An outdoor robot's contactors, fuses, converters and motor controllers need a dustproof, splashproof tub, 60 a year. There are ten units, 3.2 kg together and up to 52 mm high; each is held by two M4 screws from above. The tub stands on four rubber mounts with M6 threads, in a rectangle 290 mm across the robot and 278 mm along it. Two ribs of the body leave 350 mm along the robot, and there is 600 mm across. A separate rim, 6.35 mm thick, goes on top of the walls to take the lid, and its upper face must be 70 mm above the tub's base. Cables leave on both sides through sealed glands: three M25 and one M16 on the left, one M25 and two M16 on the right. The robot shakes over kerbs and gravel.

The ten units with their ears fit on a floor of 460 × 300 mm, which leaves room for a lid flange between the ribs. The walls are 63.65 mm high, so the rim ends at 70 mm.

The tub is one 2.28 mm sheet of 5052 aluminium, laser-cut and folded up on four sides at a 2.5 mm inner radius. 5052 bends without cracking and welds well, and the tub weighs about 1.4 kg where steel of that thickness would weigh 4.0. The walls stop 6 mm short of each corner. A square post is welded into each gap, which shuts the corner tight without having to match two bent edges.

The units' screws need threads that the thin floor can't give, so it has 20 holes of 5.4 mm for M4 clinch nuts. The gland holes are centred 36 mm up, so a gland nut clears both the bend and the rim. Four 6.6 mm holes sit over the mounts. Their edges are only 2.9 mm from the start of the bend, and folding would pull them out of round, so they are drilled from below after it and not laser-cut. All 24 screws through the floor are bedded in silicone sealant, because the clinch nuts are open below and would let spray in along the threads.

The model, in CadQuery:

```python
"""Power box."""

import cadquery as cq

SIDES = (1, -1)
T6 = 6.35
CLEAR = {2: 2.4, 3: 3.4, 4: 4.5, 5: 5.5, 6: 6.6, 8: 9, 10: 11, 12: 13}  # clearance holes


def corners(a, b):
    return [(s * a, t * b) for s in SIDES for t in SIDES]


CLINCH_HOLE = {3: 4.2, 4: 5.4, 5: 6.4}
RAIL_X = 145
BOX_MOUNT = 139
BOX = (460, 300, 70)
BOX_T = 2.28
BOX_BEND = 2.5
BOX_POST = 6
BOX_WALL = BOX[2] - T6
BOX_GLANDS, GLAND_Z = (-100, -40, 25, 100, 62), 36
POWER_GLANDS = {1: {0: 25, 2: 25, 3: 25, 4: 16}, -1: {1: 16, 2: 25, 3: 16}}
POWER_UNITS = {"Traction controller": ((140, 90, 48), [(95, 88)]), "Steering drive": ((84, 90, 40), [(-130, 88)]), "Converter 24 V": ((90, 56, 26), [(75, -50)]), "Converter 12 V": ((90, 40, 26), [(-50, -50)]),
               "Safety relay": ((64, 40, 45), [(140, 12)]), "Radio stop": ((60, 40, 26), [(20, 12)]), "Rail terminals": ((50, 70, 45), [(-150, -15)]), "Contactor": ((50, 46, 52), [(-110, -105), (5, -105)]),
               "Fuse holder": ((70, 30, 45), [(130, -105)])}


def unit_screws(units):
    return [(x + s * (size[0] / 2 + 6), y) for size, places in units.values() for x, y in places for s in SIDES]


POWER_NUTS = {4: unit_screws(POWER_UNITS)}
nuts = POWER_NUTS
glands = POWER_GLANDS

length, width, _ = BOX


def channel(across, along):
    """A sheet bent up at both ends of x."""
    outer = (
        cq.Workplane("XY")
        .box(across, along, BOX_WALL, centered=(True, True, False))
        .edges("|Y and <Z")
        .fillet(BOX_BEND + BOX_T)
    )
    inner = (
        cq.Workplane("XY", origin=(0, 0, BOX_T))
        .box(across - 2 * BOX_T, along, BOX_WALL - BOX_T, centered=(True, True, False))
        .edges("|Y and <Z")
        .fillet(BOX_BEND)
    )
    return outer.cut(inner)


box = channel(length, width - 2 * BOX_POST).union(
    channel(width, length - 2 * BOX_POST).rotate((0, 0, 0), (0, 0, 1), 90)
)
box = box.cut(cq.Workplane("XY").pushPoints(corners(RAIL_X, BOX_MOUNT)).circle(CLEAR[6] / 2).extrude(5))
for size, places in nuts.items():
    box = box.cut(cq.Workplane("XY").pushPoints(places).circle(CLINCH_HOLE[size] / 2).extrude(5))
for s, sizes in glands.items():
    for row, size in sizes.items():
        box = box.cut(
            cq.Workplane("YZ", origin=(s * length / 2, BOX_GLANDS[row], GLAND_Z))
            .circle(size / 2 + 0.1)
            .extrude(5, both=True)
        )

result = box
```
